- Holds the inner ring of a crossed roller bearing against a shoulder, inside a robotic joint drive.
- The bearing is 70 × 86 × 8 mm. Its inner ring reaches 77.8 mm diameter; the outer ring starts at 78 mm and must turn freely.
- The ring sits on an aluminium sleeve threaded M70 × 0.75.
- Measured from the bearing's end face, a moving spring disc lies 4 mm away. The housing bore around the nut is 82.5 mm.
- The bearing's tilting moment reaches 190 N m.
- The ring's width varies within its tolerance and must still be clamped.
- It is tightened from the open end, where only a slim tool reaches.
- 16 a year.

With 4 mm before the spring disc, the nut can be only a thin ring: 3 mm thick, which leaves 1 mm. A thread, unlike a fixed cap, clamps the bearing ring whatever its exact width.

The nut is 80 mm across and so overlaps the outer ring. Only a land of 73.5 mm touches the inner ring; the rest is set back 0.4 mm, so the outer ring turns free. The housing is 1.25 mm away all round.

A tilting moment of 190 N m pulls on the thread with at most 190,000/(π × 35²) = 49 N per mm of circumference, or 16 MPa over 3 mm of thread.

It is turned from stainless 303, which cuts cleanly in a fine pitch. Face and thread are made in one chucking, so the land bears evenly. Four 2.2 mm holes on a 76 mm circle take a pin spanner. The nut has no lock of its own, so its thread is set in medium threadlocker; otherwise the changing tilting moment could work it loose.

The model, in CadQuery:

```python
"""Ring nut. The bearing's end face lies at z = 17, and the spring disc below it at z = 13."""

import cadquery as cq

ROLLER_BORE = 70
ROLLER_Z = 17
LAND_D = 73.5
RING_NUT_D = 80
RING_NUT_T = 3


def ring_nut_profile(bore=ROLLER_BORE):
    return [
        (bore / 2, ROLLER_Z - RING_NUT_T),
        (RING_NUT_D / 2 - 0.3, ROLLER_Z - RING_NUT_T),
        (RING_NUT_D / 2, ROLLER_Z - RING_NUT_T + 0.3),
        (RING_NUT_D / 2, ROLLER_Z - 0.4),
        (LAND_D / 2, ROLLER_Z - 0.4),
        (LAND_D / 2, ROLLER_Z),
        (bore / 2, ROLLER_Z),
    ]


def make_ring_nut():
    """Clamps the bearing's inner ring, whatever its width; turned with a pin spanner"""
    return (
        cq.Workplane("XZ")
        .polyline(ring_nut_profile())
        .close()
        .revolve(360, (0, 0), (0, 1))
        .faces("<Z")
        .workplane(origin=(0, 0, 0))
        .polarArray((RING_NUT_D - 4) / 2, 0, 360, 4)
        .hole(2.2, RING_NUT_T)
    )


result = make_ring_nut()
```
